- Holds the lower end of a column's front cover to the foot plate it stands on.
- Datum: the lift screw's axis on top of the foot plate; x forward, z up.
- Cover: inner face at x 31.5, inside width 129, two 3.4 mm holes at y ±20, z 4.
- Foot plate: two holes for M3 screws from below at x 28, y ±30; 8 mm of the screws stands above the plate.
- The lift nut's flange, 24 mm in radius about the axis, comes down to the foot plate and mustn't touch.
- Load: a hand's push of 20 N on the cover. Workshop dust, no liquids.
- 300 a year.

Between the cover at 31.5 mm and the nut's flange at 24 mm there are 7.5 mm. A plain bar 7 mm thick fills this and passes the flange by 0.5 mm. It bears flat on the cover's inner face.

It is 70 mm long, which puts 5 mm of metal beyond the foot screws' centres, and 8 mm high, so those screws use their full length. All four M3 threads run straight through, which saves blind tapping. The upright pair at y ±30 and the level pair at y ±20 are 10 mm apart and don't meet.

With 20 N on the cover, strength plays no part. I choose 6061 because it is sawn from bar, drilled and tapped in minutes. It is tumbled to break the edges and anodised with the threads masked.

The model, in CadQuery:

```python
"""Cover cleat, measured from the middle of its underside, which lies 28 mm in front of the lift screw's axis."""

import cadquery as cq

SIDES = (-1, 1)
FACE_SCREWS = 20
CLEAT_L, CLEAT_T, CLEAT_H = 70, 7, 8
CLEAT_HOLES = [(0, s * 30) for s in SIDES]

FACE_HOLES = [(s * FACE_SCREWS, CLEAT_H / 2) for s in SIDES]

cleat = (
    cq.Workplane("XY")
    .box(CLEAT_T, CLEAT_L, CLEAT_H, centered=(True, True, False))
    .faces(">Z")
    .workplane()
    .pushPoints(CLEAT_HOLES)
    .hole(3)
    .copyWorkplane(cq.Workplane("YZ", origin=(CLEAT_T / 2, 0, 0)))
    .pushPoints(FACE_HOLES)
    .hole(3)
)

result = cleat
```
